Rear cover of an electronics box on a small robot. Datum: x rearward from the box's front face, y outward from the robot's centre plane, z up from the box's underside.

- The box opens at x 15. Its outline is y 3–117, z 0–61, with 2 mm walls and 2.5 mm corners. Holes for 2.9 × 9.5 mm tapping screws lie at y 7.5 and 112.5, z 4.5 and 56.5.
- The lid carries a circuit board whose rear face is at x 23, with M3 screws at (y 9.5, z 47), (43.5, 47) and (26.5, 27).
- It also carries a regulator, 10 × 36 × 18 mm, centred at y 94, z 21, reaching no further forward than x 17.
- The floor under the box ends at x 23, with its lower edge at z −2. The ground can rise from there at 25°, and the lid must stay clear.
- Nothing may reach beyond x 35.
- Dry use; one a year.

One lid a year with bosses, wells and a sloping face suits nylon powder printing, in PA12 with 2 mm walls.

It is 15 mm deep and ends at x 30. That puts the back wall's inside at x 28, so the regulator tapes to it and ends at x 18. Three 5 mm bosses with heat-set M3 inserts bring the board to x 23.

A square lower edge, even rounded to 2 mm, would cross the 25° ground line by 0.5 mm. I therefore bevel the underside from x 23, rising 3.5 mm over 7 mm, or 26.6°, with a wall kept behind it. The two lower screw wells open onto the bevel.

The screws sit at the bottom of 13 mm deep wells, on 2 mm seats, so short 9.5 mm screws reach the box. Lips 30 mm long at top and bottom enter the box by 1.5 mm with 0.3 mm play, and locate the lid while it is screwed on.

CAD program (build123d, mm):

```python
"""Radio box lid. x and z run as in the brief; the box is on the robot's left and y runs to the right, so outward is -y."""

import math
from build123d import *

LEFT, RIGHT = -1, 1
M3_CLEAR = 3.4
INSERT_D = 4
INSERT_L = 4
FLOOR_Z = 40
BOX_H = {LEFT: 61, RIGHT: 65}
BOX_SPLIT = {LEFT: 15, RIGHT: 25.5}
BOX_IN, BOX_L, BOX_DEPTH, BOX_WALL, BOX_EDGE = 3, 114, 30, 2, 2.5
HEEL_L, HEEL_H = 7, 3.5  # length and height of the bevel, which clears ground that rises behind the end of the floor
BOX_Y = BOX_IN + BOX_L / 2
POST_IN, POST_R, POST_SEAT = 4.5, 4, 2
BOARD_X = 23
BOARD_Z = 70
DRIVE_BOARD_Y = 26.5
DRIVE_HOLES = [(-17, 17), (17, 17), (0, -3)]
CONTROL_BOARD_Y = 80
CONTROL_HOLES = [(-25, 17), (-8, 17), (-25, -17), (25, -17)]
BELOW = (Align.CENTER, Align.CENTER, Align.MAX)


def block(x, y, z, mode=Mode.ADD):
    """A box between two values of each of x, y and z."""
    with Locations((sum(x) / 2, sum(y) / 2, sum(z) / 2)):
        Box(abs(x[1] - x[0]), abs(y[1] - y[0]), abs(z[1] - z[0]), mode=mode)


def facing(point, normal):
    """The place of a hole's mouth on a face that looks along normal."""
    return Plane(origin=point, z_dir=normal).location


def box_posts(side):
    return [(side * (BOX_Y + j * (BOX_L / 2 - POST_IN)), z) for j in (-1, 1) for z in (POST_IN, BOX_H[side] - POST_IN)]


def board_holes(side):
    holes = [(side * DRIVE_BOARD_Y - u, BOARD_Z + v) for u, v in DRIVE_HOLES]
    return holes + [(CONTROL_BOARD_Y - u, BOARD_Z + v) for u, v in CONTROL_HOLES if side == RIGHT]


def box_shell(side, closed, opening):
    """One half of a box, from its closed face to its opening, with the corner posts."""
    way, height = math.copysign(1, opening - closed), BOX_H[side]
    with BuildPart() as shell:
        with BuildSketch(Plane.YZ.offset(closed)):
            with Locations((side * BOX_Y, height / 2)):
                RectangleRounded(BOX_L, height, BOX_EDGE)
        extrude(amount=opening - closed)
        fillet(shell.faces().sort_by(Axis.X)[0 if way > 0 else -1].edges(), BOX_EDGE - 0.5)
        chamfer(shell.faces().sort_by(Axis.X)[-1 if way > 0 else 0].edges(), 0.4)
        with BuildSketch(Plane.YZ.offset(opening)):
            with Locations((side * BOX_Y, height / 2)):
                Rectangle(BOX_L - 2 * BOX_WALL, height - 2 * BOX_WALL)
                with GridLocations(BOX_L - 2 * POST_IN + POST_R, height - 2 * POST_IN + POST_R, 2, 2):
                    RectangleRounded(3 * POST_R, 3 * POST_R, POST_R, mode=Mode.SUBTRACT)
        extrude(amount=closed + way * BOX_WALL - opening, mode=Mode.SUBTRACT)
    return shell.part


def box_lid(side):
    split, height = BOX_SPLIT[side], BOX_H[side]
    with BuildPart() as lid:
        add(box_shell(side, BOX_DEPTH, split))
        with Locations(*[facing((BOX_DEPTH, y, z), (1, 0, 0)) for y, z in box_posts(side)]):
            CounterBoreHole(M3_CLEAR / 2, 3, BOX_DEPTH - split - POST_SEAT)
        # lips that locate it in the box
        for wall, way in ((BOX_WALL, 1), (height - BOX_WALL, -1)):
            span = (side * (BOX_Y - 15), side * (BOX_Y + 15))
            block((split, split + 2), span, (wall, wall + way * 1.5))
            block((split - 1.5, split), span, (wall + way * 0.3, wall + way * 1.5))
        with Locations(*[facing((BOARD_X, y, z - FLOOR_Z), (-1, 0, 0)) for y, z in board_holes(side)]):
            Cylinder(3.6, BOX_DEPTH - BOX_WALL - BOARD_X, align=BELOW)
            Hole(INSERT_D / 2, INSERT_L + 1)
    return lid.part


heel = BOX_DEPTH - HEEL_L
with BuildPart() as lid:
    add(box_lid(LEFT))
    # the bevel, with its wall behind it; the lower screws' wells open onto it
    for start, low, reach, mode in ((heel - BOX_WALL, BOX_WALL, BOX_L / 2 - POST_IN - POST_R + 0.5, Mode.ADD), (heel, 0, BOX_L / 2, Mode.SUBTRACT)):
        with BuildSketch(Plane.XZ.offset(BOX_Y)):
            Polygon((start, low), (start + HEEL_L, low), (start + HEEL_L, low + HEEL_H), align=None)
        extrude(amount=reach, both=True, mode=mode)
    with Locations(*[(heel, y, 0) for y, z in box_posts(LEFT) if z == POST_IN]):
        Box(HEEL_L, 6, POST_IN, align=(Align.MIN, Align.CENTER, Align.MIN), mode=Mode.SUBTRACT)

result = lid.part
```
